- Top block of an adjustable fixture head. It carries the screw-in rest on which a van body stands.
- Datum: centre of its underside, z up.
- Rest: M24 x 1.5 stud at the centre, 22 mm deep in the block, adjusted by 5 mm up or down; it starts at z 75.
- Below: a slide with two M10 threads, 22 mm deep, at (0, ±28).
- That slide's own clamp screws are at (0, ±55), sunk in it. A second slide's clamp screws lie beneath, at (±55, 0). Both pairs are M10 with 8 mm hexagon sockets, and a straight key must reach all four with the block in place.
- The block may stand 5 mm off, both ways, from these screws.
- Load 6.1 kN down.
- 80 a year, indoors.

Key access shapes this block more than its load. An 8 mm key measures 9.2 mm over its corners.

Across y the block is 90 mm wide. With the slide 5 mm off, the key at y 55 still passes its side by 0.4 mm. Along x it is 146 mm long and covers the lower screws, so two 24 mm holes run right through it at x ±55. At 5 mm off both ways the key just passes.

The centre thread is 29 mm deep, which takes the stud at its lowest. At its highest, 17 mm stays engaged, and 6.1 kN makes about 5 MPa there.

Two M10 screws hold the block from above, in counterbores that leave 28 mm under the heads. Two 20 mm cross holes run through it at z 48, and its upper end edges are chamfered by 6 mm. It is milled from 6061 in three set-ups.

The part in build123d (millimetres):

```python
"""Head riser."""

import math
from functools import cache
from build123d import *

GRID_BORE = 20
MOUNT_HOLE = 13.5
SLIDE_SCREW = 55
SCREW_GRIP = 28
KEY_HOLE = 24
RISER_SCREW = 28
RISER, RISER_WINDOW, RISER_CHAMFER = (146, 90, 75), (30, 48), 6
REST_THREAD = 24
REST_STUD = 22
REST_TRAVEL = 5
RISER_THREAD_DEPTH = REST_STUD + REST_TRAVEL + 2
PITCH = {3: 0.5, 4: 0.7, 5: 0.8, 6: 1, 8: 1.25, 10: 1.5, 12: 1.75, 16: 2, 20: 2.5}
FINE_PITCH = 1.5
CLEAR = {3: 3.4, 4: 4.5, 5: 5.5, 6: 6.6, 8: 9, 10: 11, 12: MOUNT_HOLE}
SINK = {6: 11, 8: 15, 10: 18}
ON_FLOOR = (Align.CENTER, Align.CENTER, Align.MIN)
FLIP = Rot(180, 0, 0)


def circle_of(pcd, count, start=0):
    return [(pcd / 2 * math.cos(a), pcd / 2 * math.sin(a)) for a in (math.radians(start + 360 * k / count) for k in range(count))]


def on_top(points, z):
    return [Pos(x, y, z) for x, y in points]


def underneath(points, z=0):
    return [Pos(x, y, z) * FLIP for x, y in points]


def on_wall(x, z, out=0):
    """A place on an upright face that looks toward -y; its y points up."""
    return Pos(x, -out, z) * Rot(90, 0, 0)


@cache
def hole_form(*steps):
    """The room that drills leave, from (diameter, depth) pairs."""
    with BuildPart() as form:
        with BuildSketch(Plane.XZ):
            corners = [(0, 0), *((d / 2, -z) for d, z in steps)]
            Polygon(*corners, *([(0, corners[-1][1])] if steps[-1][0] else []), align=None)
        revolve(axis=Axis.Z)
    return form.part


def cut(places, *steps):
    form = hole_form(*steps)
    with Locations(*places):
        add(form, mode=Mode.SUBTRACT)


def drill(places, d, depth):
    cut(places, (d, 0), (d, depth))


def counterbore(places, d, depth, sink_d, sink_depth):
    cut(places, (sink_d, 0), (sink_d, sink_depth), (d, sink_depth), (d, depth))


def tap(places, d, depth, pitch=None):
    """A blind thread; its drill goes three pitches further."""
    pitch = pitch or PITCH[d]
    core, end = d - pitch, depth + 3 * pitch
    cut(places, (d, 0), (d, depth), (core, depth), (core, end), (0, end + 0.3 * core))


length, width, height = RISER
with BuildPart() as riser:
    Box(*RISER, align=ON_FLOOR)
    chamfer(edges().group_by(Axis.Z)[-1].filter_by(Axis.Y), RISER_CHAMFER)
    drill([on_wall(s * RISER_WINDOW[0], RISER_WINDOW[1], width / 2) for s in (-1, 1)], GRID_BORE, width)
    drill(underneath(circle_of(2 * SLIDE_SCREW, 2)), KEY_HOLE, height)
    counterbore(on_top(circle_of(2 * RISER_SCREW, 2, 90), height), CLEAR[10], height, SINK[10], height - SCREW_GRIP)
    tap([Pos(0, 0, height)], REST_THREAD, RISER_THREAD_DEPTH, FINE_PITCH)

result = riser.part
```
